A cover is needed for one stretch of a transfer cart's side, between another skirt and the bay of the control panel. Lengths are from the middle of the seam with that other skirt, heights from the floor.
- The neighbour's edge lies 1 mm before the datum.
- The panel's bay begins at 790 mm and must stay open.
- The frame's band ends at 485 mm; the cover hangs flush below it.
- Floor clearance: at least 90 mm.
- Behind it the frame has M8 threads at 17 and 766 mm along, each at 124 and 461 mm high, and one at 390 mm along, 124 mm high. They are tapped by hand and may be 1 mm off. The faces they are tapped in lie 3 mm behind the band's outer face.
- It gets knocked by boots and pallets, and one person must be able to take it off from outside.
- 40 a year.

A flat sheet is enough, since the frame behind gives it five points to rest on. At 3 mm it stands up to knocks and weighs about 7 kg, so one person can hold it while driving the screws.

It is 789 mm long, from 1 mm past the seam's middle to the edge of the bay, which leaves a 2 mm gap to its neighbour. It reaches from 100 to 484 mm above the floor, 1 mm short of the band, so paint and small errors do not make it bind.

The holes are 10 mm for M8 screws. That leaves 1 mm all round for threads tapped by hand, and the 14 mm button heads still cover them. The fifth hole, halfway along the lower edge, holds the stretch that would otherwise be free for 749 mm just where pallets strike.

It is laser-cut from S235 and painted, with 2 mm corner radii. It has no folds.

CAD program (build123d, mm):

```python
"""Panel skirt. x runs along the cart from its middle, so the middle of the seam is at x = -1050; y is the height above the floor."""

from build123d import *

SHEET_HOLE = 6  # clears M5 in painted sheet
DECK_W, DECK_L, DECK_Z, DECK_T, LIP = 2200, 5500, 650, 15, 25
BODY_X, BODY_Y, SOFFIT = DECK_W / 2 - LIP, DECK_L / 2 - LIP, DECK_Z - DECK_T
EDGE_H = 150
BAND_Z = SOFFIT - EDGE_H
SKIRT_T, SKIRT_Z, SEAM = 3, 100, 2
SKIRT_TOP = BAND_Z - 1
INNER_X = BODY_X - SKIRT_T
INNER_Y = BODY_Y - SKIRT_T
SCREW_EDGE, SEAM_GAUGE = 24, 34
SCREW_Z = (SKIRT_Z + SCREW_EDGE, BAND_Z - SCREW_EDGE)
FRONT_SEAM, REAR_SEAM, END_SEAM, TAB_Y = -1050, 1957, -545, (1340, 1800)
PANEL_FROM, BATTERY_FROM, BAY_TO = -260, -400, 350
CORNER_LEG = 60
JAMB = (50, 50)
HANGER = (80, 40)
FRONT_RAIL = (CORNER_LEG - INNER_Y, FRONT_SEAM - HANGER[0] / 2)
PANEL_RAIL, BATTERY_RAIL = [(FRONT_SEAM + HANGER[0] / 2, y - JAMB[0]) for y in (PANEL_FROM, BATTERY_FROM)]
REAR_RAIL, END_RAIL = (BAY_TO + JAMB[0], REAR_SEAM - HANGER[0] / 2), (END_SEAM + HANGER[0] / 2, INNER_X - CORNER_LEG)
VENT_Z = 295
SLIT = 7
CUP_Z = 338
CUP_MOUTH = 84
CUP_T = 3
CUP_SCREWS = 112


def middle(span):
    return (span[0] + span[1]) / 2


def wheel_vent():
    """Openings in the form of a wheel under its bracket; three bridges hold the middle."""
    with BuildSketch() as vent:
        for outer, inner in ((152, 152 - SLIT), (116, 88)):
            Circle(outer)
            Circle(inner, mode=Mode.SUBTRACT)
        with Locations((0, 8)):
            Rectangle(320, 160, align=(Align.CENTER, Align.MIN), mode=Mode.SUBTRACT)
        Rectangle(10, 320, mode=Mode.SUBTRACT)
        half = [(48, 62), (48, 103 - SLIT), (188 - SLIT, 103 - SLIT), (188 - SLIT, 54), (148, 27), (152, 21), (188, 50), (188, 103)]
        Polygon(*half, *[(-u, v) for u, v in reversed(half)], align=None)
        Circle(33)
    return vent.sketch


def skirt_screws(columns, rail=None, tabs=()):
    return [(u, z) for u in columns for z in SCREW_Z] + [(middle(rail), SCREW_Z[0]) for rail in [rail] if rail] + [(u, SCREW_Z[1]) for u in tabs]


SKIRT_SCREWS = {
    "Front skirt": skirt_screws((SCREW_EDGE - INNER_Y, FRONT_SEAM - SEAM_GAUGE / 2), FRONT_RAIL, [-y for y in TAB_Y]),
    "Panel skirt": skirt_screws((FRONT_SEAM + SEAM_GAUGE / 2, PANEL_FROM - SCREW_EDGE), PANEL_RAIL),
    "Isolator skirt": skirt_screws((FRONT_SEAM + SEAM_GAUGE / 2, BATTERY_FROM - SCREW_EDGE), BATTERY_RAIL),
    "Axle skirt": skirt_screws((BAY_TO + SCREW_EDGE, REAR_SEAM - SEAM_GAUGE / 2), REAR_RAIL, TAB_Y),
    "Rear skirt": skirt_screws((REAR_SEAM + SEAM_GAUGE / 2, INNER_Y - SCREW_EDGE)),
    "Short end skirt": skirt_screws((SCREW_EDGE - INNER_X, END_SEAM - SEAM_GAUGE / 2)),
    "Long end skirt": skirt_screws((END_SEAM + SEAM_GAUGE / 2, INNER_X - SCREW_EDGE), END_RAIL, [middle(END_RAIL)]),
}
name = "Panel skirt"
start = FRONT_SEAM + SEAM / 2
end = PANEL_FROM
windows = ()
vent = None
cup = None

with BuildPart() as sheet:
    with BuildSketch():
        with Locations((start, SKIRT_Z)):
            RectangleRounded(end - start, SKIRT_TOP - SKIRT_Z, 2, align=(Align.MIN, Align.MIN))
        with Locations(*SKIRT_SCREWS[name]):
            Circle(10 / 2, mode=Mode.SUBTRACT)
        for u, z, size in windows:
            with Locations((u, z)):
                RectangleRounded(*size, size[0] // 12, mode=Mode.SUBTRACT)
        if vent:
            openings = wheel_vent()
            with Locations((vent, VENT_Z)):
                add(openings, mode=Mode.SUBTRACT)
        if cup:
            with Locations((cup, CUP_Z)):
                RectangleRounded(CUP_MOUTH + 2 * CUP_T + 2, CUP_MOUTH + 2 * CUP_T + 2, 4, mode=Mode.SUBTRACT)
                with GridLocations(CUP_SCREWS, CUP_SCREWS, 2, 2):
                    Circle(SHEET_HOLE / 2, mode=Mode.SUBTRACT)
    extrude(amount=SKIRT_T)

result = sheet.part
```
